Each of three belt-driven axes finds its zero with a slotted light sensor. Design the piece on the moving plate that interrupts the beam.

Datum: the plate's flat underside. The sensor stands below it, with a slot 5 mm wide that runs along the travel. The slot's mouth is 18 mm below the plate and its floor 27 mm below. Two M3 threads in the plate, 10 mm apart along the travel, lie 8 mm to one side of the slot's mid-plane. On the other side, guide blocks begin only 3 mm from that mid-plane.

At the end of travel the threads' midpoint is level with the light beam. The plate can run 2 mm further before it meets a rubber buffer, and the beam must still be blocked there. There is no load. 900 pieces a year.

An angle is enough: a foot under the plate and a blade down into the slot. It is laser-cut from 1.2 mm DC01, bent once and zinc plated.

The guide blocks leave 3 mm on one side, so the foot turns to the other, where the threads are. The bend is placed so that the blade's middle lies exactly on the slot's mid-plane. That leaves 1.9 mm on each side in the slot and 2.4 mm to the blocks.

The blade reaches 24 mm below the plate: 6 mm into the slot and 3 mm above its floor. It is 18 mm long, so it blocks the beam from 9 mm before the end of travel to 9 mm beyond it, which covers the 2 mm of overrun. Two 3.4 mm holes give the M3 screws a little room for adjustment.

The model, in FreeCAD:

```python
"""Home flag."""

import FreeCAD as App
import Part
from FreeCAD import Vector
from math import sqrt

CLEAR = {2: 2.4, 3: 3.4, 4: 4.5, 5: 5.5, 6: 6.6, 8: 9, 16: 17.5}
SKIN = 1.2
SENSOR_OFFSET = -21
FLAG_L = 18
FLAG_H = 24
FLAG_PITCH = 10
FLAG_SCREW = -13


def pair(pitch, mid=0):
    return mid - pitch / 2, mid + pitch / 2


def bend(y, z, radius):
    """A quarter arc about (y, z), from its top to its -y side."""
    x, r = -FLAG_L / 2, radius / sqrt(2)
    return Part.Arc(Vector(x, y, z + radius), Vector(x, y - r, z + r), Vector(x, y - radius, z)).toShape()


start = 1.5 * SKIN
end = FLAG_SCREW - SENSOR_OFFSET + 5
side = -FLAG_L / 2

outer = bend(start, -2 * SKIN, 2 * SKIN)
inner = bend(start, -2 * SKIN, SKIN)
foot = Part.makePolygon([
    Vector(side, start, -SKIN),
    Vector(side, end, -SKIN),
    Vector(side, end, 0),
    Vector(side, start, 0),
])
wall = Part.makePolygon([
    Vector(side, start - 2 * SKIN, -2 * SKIN),
    Vector(side, start - 2 * SKIN, -FLAG_H),
    Vector(side, start - SKIN, -FLAG_H),
    Vector(side, start - SKIN, -2 * SKIN),
])
profile = Part.Wire(foot.Edges + [outer] + wall.Edges + [inner])
flag = Part.Face(profile).extrude(Vector(FLAG_L, 0, 0))

for x in pair(FLAG_PITCH):
    flag = flag.cut(Part.makeCylinder(CLEAR[3] / 2, 3 * SKIN, Vector(x, FLAG_SCREW - SENSOR_OFFSET, -2 * SKIN)))

result = flag
Part.show(result)
```
